Needed: 3,200 a year of a locating piece for a traction battery, eight to a vehicle. The battery is a steel box 330 mm wide, 578 mm high and 490 kg. It stands on rollers between two steel walls 375 mm apart, and four pieces on each wall keep it in the middle with 2 to 4 mm of play a side.

Take the piece's centre on the wall face as datum. The battery slides past horizontally, along the wall, from either direction and up to 8 mm off line. In an emergency stop the vehicle slows at 3.1 m/s², so the battery pushes square to the wall with 1.5 kN; assume that one piece takes it all. Along the wall, no other part comes nearer than 140 mm. The bay is dry but sees dirt and some acid mist.

With 22.5 mm between battery and wall, a 20 mm high piece leaves 2.5 mm of play. I use 12 mm S235 plate, laser-cut and welded edge-on to the wall, so the battery rubs on the plate's edge and no machining is needed. Powder coat goes on with the chassis; the battery will wear it off the rubbing edge.

The piece is 160 mm long, well short of its neighbours. Both ends have the same lead-in, because the battery comes from both sides: 35 mm at 15°, which starts 10.6 mm from the wall and so catches a battery up to 11.9 mm out of line. That leaves a flat of 90 × 12 mm. Under 1.5 kN it sees 1,500 / 1,080 = 1.4 MPa, so the battery's side is not dented.

CAD program (FreeCAD, mm):

```python
"""Battery stop. The wall face is y = 0, and z = 0 is the plate's underside, 6 below the piece's centre."""

import math
import FreeCAD as App
import Part
from FreeCAD import Vector


def tan(a):
    return math.tan(math.radians(a))


def both(half):
    """Points on +x, then their mirror images."""
    return [*half, *[(-p[0], *p[1:]) for p in reversed(half) if p[0]]]


PLATE = 12
BATTERY_STOP_L = 160
RAMP_L = 35
RAMP_ANGLE = 15
GUIDE = (20, 20, 4)


def make_plate(corners, t):
    """A flat plate."""
    points = [Vector(x, y, 0) for x, y in corners]
    outline = Part.makePolygon(points + points[:1])
    return Part.Face(outline).extrude(Vector(0, 0, t))


def ramped(length):
    """A rubbing strip for the battery, with a lead-in at each end."""
    return both([(length / 2, 0), (length / 2, GUIDE[1] - RAMP_L * tan(RAMP_ANGLE)), (length / 2 - RAMP_L, GUIDE[1])])


result = make_plate(ramped(BATTERY_STOP_L), PLATE)
Part.show(result)
```
